End fitting for the thin rods of a picking robot, 2,400 a year. It holds a ball joint that works dry and comes apart under a side pull. Origin at the ball's centre; rod and stud axes are square at rest.
- Rod: carbon tube, 12 mm outside, starting 22 mm from the origin.
- Bearing: two plastic half shells round a 16 mm ball, together 19 mm across, reaching 5.4 mm behind the centre. An oblong tenon, 16.5 × 13.5 mm, long side along the rod, goes on to 7 mm.
- Retainer: a snap ring of 1.2 mm wire round the shells, centred 3.6 mm behind the ball's centre. It should let go at about 120 N.
- Stud: 6 mm neck, swings 52° each way; beyond that it should lever the joint open.
- Load along the rod: up to 2,400 N, push or pull.
- Washed daily.

Push and pull both run along the rod, so solid wall must stand behind each half shell, and the cup opens sideways. I turn the piece from 7075 with a 24 mm ball-shaped head and mill the cup across it.

The cup is 19 mm wide with an oblong pocket that keeps the shells from turning. A groove with a 45° ramp holds the ring: the ramp draws the shells onto their seat, and lets the ring climb out under a side pull. The mouth is cut off 4 mm in front of the ball's centre and chamfered, so the stud's neck meets the rim at about 53° and levers the shells out.

The 10 mm neck carries 2,400 N at 31 MPa. The rod is bonded 28 mm deep, which loads the adhesive with 2.3 MPa, in a 16 mm sleeve with 1.9 mm of wall. Anodising protects it from the wash only if the cleaner is near neutral, about pH 5 to 8; alkaline foam or acid strips the film and then eats the 7075.

The model, in build123d:

```python
"""Rod socket. The rod leaves along Z and the stud toward X; past its swing the stud's neck meets the rim and levers the liners out."""

from math import sqrt
from build123d import *

WIDE_SLIP = 0.1
BOND_GAP = 0.15
ROD_D = 12
SOCKET_D, SOCKET_NECK, SLEEVE_D, SLEEVE, ROD_SEAT = 24, 10, 16, (14, 22, 50), 22
SOCKET_FACE, SOCKET_LEAD, SOCKET_WELL = 4, 1, (9, -8.5)  # the well clears the ball's crown: diameter and floor
LINER_D, LINER, LINER_STEP, LINER_KEY = 19, (-7, 5.5), -5.4, (16.6, 13.6)
SNAP_AT = -3.6
SNAP_WIRE = 1.2
SNAP_CATCH = 0.3
SNAP_ROOM = 0.05
KEY_FLOOR = LINER[0] - WIDE_SLIP
SNAP_R = (LINER_D - SNAP_WIRE) / 2 + SNAP_CATCH
CENTRE = [(0, 0)]
SOCKET_ROOT = sqrt(SOCKET_D**2 - SOCKET_NECK**2) / 2
SOCKET_SHANK = [(SOCKET_NECK, SOCKET_ROOT), (SOCKET_NECK, SLEEVE[0]), (SLEEVE_D, SLEEVE[1]), (SLEEVE_D, SLEEVE[2] - 0.5), (SLEEVE_D - 1, SLEEVE[2])]
LINER_GROOVE = (LINER_D - 2 * (SNAP_WIRE + SNAP_ROOM), [SNAP_AT + side * (SNAP_WIRE / 2 + SNAP_ROOM) for side in (-1, 1)])
SNAP_D, RAMP_END = LINER_D + 2 * SNAP_CATCH + 0.2, SNAP_AT + SNAP_R + SNAP_WIRE / sqrt(2) - LINER_D / 2
SNAP_GROOVE = [(SNAP_D, LINER_GROOVE[1][0]), (SNAP_D, RAMP_END - (SNAP_D - LINER_D) / 2), (LINER_D - 1, RAMP_END + 0.5)]


def drilled(places, d, start, end, plane=Plane.XY):
    """Plain holes or threads along a plane's normal, to be taken from a piece."""
    low, high = sorted((start, end))
    return [Solid.make_cylinder(d / 2, high - low, Plane(plane.from_local_coords((x, y, low)), plane.x_dir, plane.z_dir)) for x, y in places]


def section(outside, bore=None):
    """Half the section of a turned piece, from its contours."""
    bore = bore or [(0, outside[0][1]), (0, outside[-1][1])]
    closed = [(0, outside[-1][1])] * (bore[-1][0] == 0)
    with BuildSketch(Plane.XZ) as half:
        Polygon(*[(d / 2, z) for d, z in dict.fromkeys([*outside, *closed, *bore[::-1]])], align=None)
    return half.sketch


def ball_on_shank(d, shank):
    """Half the section of a ball at the origin and the shank that rises from it."""
    with BuildSketch(Plane.XZ) as half:
        with BuildLine():
            ThreePointArc((0, -d / 2), (d / 2, 0), (shank[0][0] / 2, shank[0][1]))
            Polyline(*[(size / 2, z) for size, z in shank], (0, shank[-1][1]), (0, -d / 2))
        make_face()
    return half.sketch


def liner_key(play=0):
    """The oblong tenon that keeps the liners from turning in their socket; X runs along the rod."""
    with BuildSketch() as outline:
        SlotOverall(*(size - play for size in LINER_KEY))
    return outline.sketch


with BuildPart() as cup:
    revolve(section([(LINER_D, LINER_STEP), (LINER_D, SOCKET_FACE - SOCKET_LEAD), (LINER_D + 2 * SOCKET_LEAD, SOCKET_FACE), (SOCKET_D, SOCKET_FACE), (SOCKET_D, SOCKET_D)]), Axis.Z)
    revolve(section(SNAP_GROOVE), Axis.Z)
    extrude(liner_key(), amount=KEY_FLOOR)
    add(drilled(CENTRE, *SOCKET_WELL, 0))
with BuildPart() as socket:
    revolve(ball_on_shank(SOCKET_D, SOCKET_SHANK), Axis.Z)
    add(cup.part, rotation=(0, 90, 0), mode=Mode.SUBTRACT)
    add(drilled(CENTRE, ROD_D + BOND_GAP, ROD_SEAT, SLEEVE[2]), mode=Mode.SUBTRACT)

result = socket.part
```
